In a clamping gripper, an air cylinder pushes each jaw through an upright lug on a flat plate. The lug needs support before and behind, in line with the push.

- Lug: 40 mm wide and 25 mm thick, joined to the plate by a weld all round its foot.
- The push is 4,712 N, 98 mm above the plate, and repeats twice a minute.
- Ball carriages on top of the plate, to the left and right of the lug's line, take the load; their centres lie 35 mm in front of the lug and 40 mm behind it.
- The plate ends 65 mm in front of the lug.
- A coupler 45 mm in diameter lies behind the lug on the line of push.
- The same piece should fit both sides. Two lugs per machine, so 600 pieces a year.

Unsupported, the lug would see 4,712 × 98 / 4,167 = 111 MPa at its foot, right at a weld that is loaded twice a minute. A support 70 mm high leaves only the top 28 mm to bend alone, at 32 MPa.

The coupler's underside is 75.5 mm above the plate, so 70 mm clears it by 5.5 mm. A foot of 56 mm reaches 21 mm past the carriage centres in front and 16 mm past those behind, so the load enters the plate where it is carried.

It is a flat triangle, laser-cut from 10 mm S235 and welded in. The inner corner is cut off by 8 mm to clear the lug's own weld. Both tips end in blunt 10 mm edges, which a weld can run round without burning them away, if it has room. In front of the lug the foot leaves 65 − 56 = 9 mm of plate before its tip, where a 5 mm fillet needs at least 5 mm. A foot of 64 mm would still fit on the plate, but leave the weld only 1 mm.

The part in CadQuery (millimetres):

```python
"""Lug gusset."""

import cadquery as cq

LUG_GUSSET, LUG_GUSSET_TOE = (56, 70, 10), 10  # before and behind the lug, they lead its moment to the carriages; the front foot leaves 9 of the plate for its weld


def make_lug_gusset():
    reach, high, thick = LUG_GUSSET
    return (
        cq.Workplane("XY")
        .polyline([(8, 0), (reach, 0), (reach, LUG_GUSSET_TOE), (LUG_GUSSET_TOE, high), (0, high), (0, 8)])
        .close()
        .extrude(thick)
    )


result = make_lug_gusset()
```
